- Knuckle at the end of a toy robot's limb rods. It turns on an M4 cross screw and grips a steel rod square to that screw. The same piece serves elbows, wrists, hips and ankles.
- Datum: the cross screw's axis.
- The rod has M4 x 0.7 on its last 3.5 mm, then a plain 3.55 mm shank. A child screws it in by hand. It should end up firm, yet turn when a hand or foot is twisted. Its tip stops 2.5 mm from the datum.
- Flat steel pieces 10 mm wide, or a nut 7 mm across flats, lie against its sides and rub there. The joint is pressed with up to 118 N, for years.
- At the ankle a screw head lies 5.6 mm behind the datum.
- The ankle slips at 0.14 N m, which the rod's seat must bear.
- 400,000 a year.

This piece rubs, is squeezed for years and has a thread in it, so I choose acetal for its low wear and creep. The eye is 9 mm across, 1.1 mm clear of the ankle's screw head, and 6.2 mm wide. Under a nut about 20 mm² of its side bears, so 118 N is only 6 MPa.

A 6 mm boss reaches 7 mm from the axis, a little narrower than the eye so that it doesn't rub on the side pieces. With the rod's tip at 2.5 mm, 4.5 mm of rod is inside: 3.5 mm of thread, and 1 mm of shank, of which about 0.6 mm wedges in the thread's crests behind the countersink. That makes the rod firm but still turnable. The countersink doesn't support the rod, so 4.1 mm of it bears. At 0.14 N m the pressure peaks near 6 × 140 / (3.8 × 4.1²) = 13 MPa.

The mould parts at the eye's middle, with 1° of draft each way. A side core forms the socket, which is tapped afterwards; a threaded core would have to unscrew on each shot. The mouth is countersunk to 4.3 mm to start the rod.

CAD program (CadQuery, mm):

```python
"""Connector."""

import math
import cadquery as cq

HOLE = 4.2  # clearance for M4
THREAD = 4
CONNECTOR_D, CONNECTOR_W, CONNECTOR_EDGE = 9, 6.2, 0.3
BOSS_D, BOSS_END, SOCKET_MOUTH = 6, 7, 4.3
ROD_SHORT = 2.5
DRAFT = 1
LEAD_IN = 0.3


def tan(angle):
    return math.tan(math.radians(angle))


def barrel_sketch(diameter, length, edge):
    """Half the section of a moulded ring that is parted at its middle, with draft outside and in the bore."""
    half, draft = length / 2, length / 2 * tan(DRAFT)
    bore, rim = HOLE / 2, diameter / 2
    return (
        cq.Sketch()
        .polygon([
            (bore, 0),
            (rim, 0),
            (rim - draft, half),
            (bore + draft + LEAD_IN, half),
            (bore + draft, half - LEAD_IN),
            (bore, 0),
        ])
        .vertices(">XY")
        .fillet(edge)
        .reset()
    )


socket = THREAD

boss = (
    cq.Workplane("XZ")
    .workplane(offset=BOSS_END)
    .circle(BOSS_D / 2)
    .extrude(ROD_SHORT - BOSS_END)
)

connector = (
    cq.Workplane("XZ")
    .placeSketch(barrel_sketch(CONNECTOR_D, CONNECTOR_W, CONNECTOR_EDGE))
    .revolve(360, (0, 0, 0), (0, 1, 0))
    .mirror("XY", union=True)
    .union(boss)
    .edges("<Y")
    .fillet(CONNECTOR_EDGE)
    .faces("<Y")
    .workplane()
    .cskHole(socket, SOCKET_MOUTH, 90, depth=BOSS_END)
)

result = connector
```
